- Joins a servo motor to an oil-filled reducer in a robot's shoulder, and keeps the oil from the motor.
- Datum: the motor's face and axis. The reducer's seat is 12 mm in front of it.
- Motor: 80 mm square, pilot 70 × 2.5 mm, four 6.6 mm holes on a 90 mm circle, flange 8 mm thick.
- Reducer: flange 138 mm, recess 104 mm wide and 3 mm deep, twelve M6 screws on a 125 mm circle. They pass through this part into the arm.
- The reducer's input hub is 30 mm in diameter, starts 3.5 mm from the datum and turns at up to 6,400 rpm.
- The arm's bore round both is 138 mm. It ends at a shoulder in the plane of the motor's face, on which this part is clamped; the opening there, round the motor, is 109 mm.
- Oil at up to 0.2 bar; any leakage must stay out of the motor.
- Peak torque through the twelve screws: 459 N m.
- Make 400 a year.

Motor and hub must share one axis, so one turned disc of 6061-T6 carries both fits: a 70.02 mm bore for the motor's pilot and a 103.98 mm spigot for the reducer's recess. The rim is 137.8 mm, loose in the arm, so it doesn't fight the spigot.

The disc is also the bath's rear wall. A 40 mm bore, 7 mm deep, holds a 30 × 40 × 7 shaft seal against a small shoulder. At 6,400 rpm the hub runs at 10 m/s, which calls for an FKM lip. A face groove inside the screw circle takes a 110 × 2 O-ring.

The motor's M6 threads are blind. They lie under the raised spigot, which leaves 2.3 mm of metal beyond the drill's full width and 0.8 mm beyond its point, enough for 0.2 bar.

Four slots, 3.5 mm deep, run from the pilot bore to 46 mm radius, 6 mm past the motor's sides. The motor's pilot is 2.5 mm long, so leaked oil would have to seep past its last 0.5 mm to reach slots only 2 mm deep. The gap there is only 0.01 mm, so the pilot would close such a drain, and oil could rise to the motor's shaft. At 3.5 mm the slots open 1 mm past the pilot, and stop 0.5 mm short of the bore's floor. This drain is to be tested.

The part in FreeCAD (millimetres):

```python
"""J2 adapter."""

import math
import FreeCAD as App
import Part
from FreeCAD import Vector

PITCH = {2: 0.4, 2.5: 0.45, 3: 0.5, 4: 0.7, 5: 0.8, 6: 1, 8: 1.25}
CLEAR = {2.5: 2.9, 3: 3.4, 4: 4.5, 5: 5.5, 6: 6.6, 8: 9}
CLOSE, EASY = 0.02, 0.1  # the play of a turned pilot, and of a seat that centres nothing


def ring_of(circle, count, start=0.0):
    return [(circle / 2 * math.cos(a), circle / 2 * math.sin(a)) for a in (math.radians(start + 360 * k / count) for k in range(count))]


MOTOR_FLANGE, MOTOR_PILOT, MOTOR_CIRCLE, MOTOR_SCREW = 8, 70, 90, 6
REDUCER_FLANGE, REDUCER_RECESS = 138, 104
FLANGE_SPOTS, FLANGE_SCREW = ring_of(125, 12, 15), 6
RECESS_DEEP = 3
O_RING_SQUEEZE, O_RING_GROOVE = 0.22, 1.35  # as shares of the cord
J2_ADAPTER, J2_SPIGOT_BORE = 12, 82
J2_INPUT_SEAL, J2_SEAL_STOP, J2_O_RING = (30, 40, 7), (36, 1), (110, 2)  # shaft, outside, width; the shoulder under it; bore, cord
J2_WEEP = 46, 4, 3.5  # what passes that seal runs off beside the motor, in four slots: end radius, width, depth, which clears the motor's pilot by 1
MOTOR_SCREW_LENGTH = 16  # in blind holes, which keep the oil in


def broken(profile, size):
    """An anticlockwise lathe profile of (r, z) with its outside corners chamfered."""
    out = []
    for before, (r, z), after in zip([profile[-1], *profile], profile, [*profile[1:], profile[0]]):
        a, b = Vector(r - before[0], z - before[1], 0), Vector(after[0] - r, after[1] - z, 0)
        shortest = min(a.Length, b.Length)
        a.normalize()
        b.normalize()
        if r > 0 and a.cross(b).z > 0.95 and shortest > 2.2 * size:
            out += [(r - size * a.x, z - size * a.y), (r + size * b.x, z + size * b.y)]
        else:
            out.append((r, z))
    return out


def turned(profile):
    """A profile of (r, z) revolved about z."""
    points = [Vector(r, 0, z) for r, z in profile]
    return Part.Face(Part.makePolygon(points + points[:1])).revolve(Vector(0, 0, 0), Vector(0, 0, 1), 360)


def adapter_profile(thick):
    pilot, spigot, r, top = (MOTOR_PILOT + CLOSE) / 2, (REDUCER_RECESS - CLOSE) / 2, REDUCER_FLANGE / 2 - EASY, thick + RECESS_DEEP - 0.5
    # the rear wall of the oil bath, with the seat of its seal
    (_, seal, width), (stop, lip) = J2_INPUT_SEAL, J2_SEAL_STOP
    floor = thick - width
    inside = [(J2_SPIGOT_BORE / 2, top), (J2_SPIGOT_BORE / 2, thick), (seal / 2, thick), (seal / 2, floor), (stop / 2, floor), (stop / 2, floor - lip), (pilot, floor - lip)]
    return broken([(pilot, 0), (r, 0), (r, thick), (spigot, thick), (spigot, top), *inside], 0.3)


def tapped(x, y):
    """A blind hole for a motor screw, from z = 0 up."""
    tap_depth = MOTOR_SCREW_LENGTH - MOTOR_FLANGE + 2.5 * PITCH[MOTOR_SCREW]
    drill_depth = tap_depth + 1.7 * PITCH[MOTOR_SCREW]
    r, core = MOTOR_SCREW / 2, (MOTOR_SCREW - PITCH[MOTOR_SCREW]) / 2
    hole = turned([(0, -0.1), (r, -0.1), (r, tap_depth), (core, tap_depth), (core, drill_depth), (0, drill_depth)])
    return hole.translated(Vector(x, y, 0))


def o_ring_groove(cord):
    """Width and depth."""
    return round(O_RING_GROOVE * cord, 1), round((1 - O_RING_SQUEEZE) * cord, 1)


def sleeve(bore, outside, low, high):
    return turned([(bore / 2, low), (outside / 2, low), (outside / 2, high), (bore / 2, high)])


def slot_prism(end, width, height):
    r = width / 2
    c = end - r
    outline = Part.Wire([
        Part.LineSegment(Vector(-c, -r, 0), Vector(c, -r, 0)).toShape(),
        Part.Arc(Vector(c, -r, 0), Vector(end, 0, 0), Vector(c, r, 0)).toShape(),
        Part.LineSegment(Vector(c, r, 0), Vector(-c, r, 0)).toShape(),
        Part.Arc(Vector(-c, r, 0), Vector(-end, 0, 0), Vector(-c, -r, 0)).toShape(),
    ])
    return Part.Face(outline).extrude(Vector(0, 0, height))


(bore, cord), (end, slot, deep) = J2_O_RING, J2_WEEP
width, depth = o_ring_groove(cord)
weep = slot_prism(end, slot, deep)

# Centres a motor on its reducer: its bore takes the motor's pilot, and its spigot enters the reducer's recess.
disc = turned(adapter_profile(J2_ADAPTER))
cuts = [Part.makeCylinder(CLEAR[FLANGE_SCREW] / 2, J2_ADAPTER + 2, Vector(x, y, -1)) for x, y in FLANGE_SPOTS]
cuts += [tapped(x, y) for x, y in ring_of(MOTOR_CIRCLE, 4, 45)]
cuts.append(sleeve(bore + 2 * cord - 2 * width, bore + 2 * cord, J2_ADAPTER - depth, J2_ADAPTER))
cuts += [weep.rotated(Vector(0, 0, 0), Vector(0, 0, 1), way) for way in (0, 90)]
for tool in cuts:
    disc = disc.cut(tool)

result = disc.removeSplitter()
Part.show(result)
```
